- A sprung buffer softens the top stop of a deep-sea instrument's carriage. This part closes the buffer's upper end: it holds the spring down and meets the stop.
- It sits on a bronze sleeve, 23 mm outside, with a knurled upper end, and should finish flush with that end.
- The spring below it is 29.5 mm outside and 24.5 mm inside. It pushes up with 29 N at rest and 88 N when pressed 10 mm further.
- The stop above is a flat aluminium face round a 20 mm rod.
- It goes on last, from above, over sleeve and spring, and need not come off again.
- Seawater at 600 bar; 3 a year.

A plain ring does this job. It is turned from 316 bar, parted off and faced, and it stands up to seawater and to knocks against the stop.

The bore is 22.93 mm, a press of 0.07 mm on the 23 mm sleeve. The knurl bites as well, so the spring's 29 to 88 N cannot push the ring off, and no thread or pin is needed. A 0.3 mm chamfer at the lower end of the bore starts it over the sleeve.

The outside is 31 mm, which covers the whole 29.5 mm spring. The ring is 5 mm thick and sits flush with the sleeve's end, so both meet the stop together and a hard stall passes into the sleeve, not through the press fit. The upper outer edge has a 0.5 mm chamfer, so no sharp corner marks the aluminium.

The part in FreeCAD (millimetres):

```python
"""Buffer collar."""

import FreeCAD as App
import Part
from FreeCAD import Vector

SLEEVE_D = 23
COLLAR_D = 31
COLLAR_T = 5


def spin(outline):
    """Revolves (radius, z) corners about the z axis."""
    points = [Vector(r, 0, z) for r, z in outline]
    section = Part.Face(Part.makePolygon(points + points[:1]))
    return section.revolve(Vector(0, 0, 0), Vector(0, 0, 1), 360)


COLLAR_R = SLEEVE_D / 2 - 0.035  # pressed onto the sleeve's knurled end
COLLAR_OUTLINE = [
    (COLLAR_R + 0.3, 0),
    (COLLAR_D / 2, 0),
    (COLLAR_D / 2, COLLAR_T - 0.5),
    (COLLAR_D / 2 - 0.5, COLLAR_T),
    (COLLAR_R, COLLAR_T),
    (COLLAR_R, 0.3),
]

collar = spin(COLLAR_OUTLINE)

result = collar
Part.show(result)
```
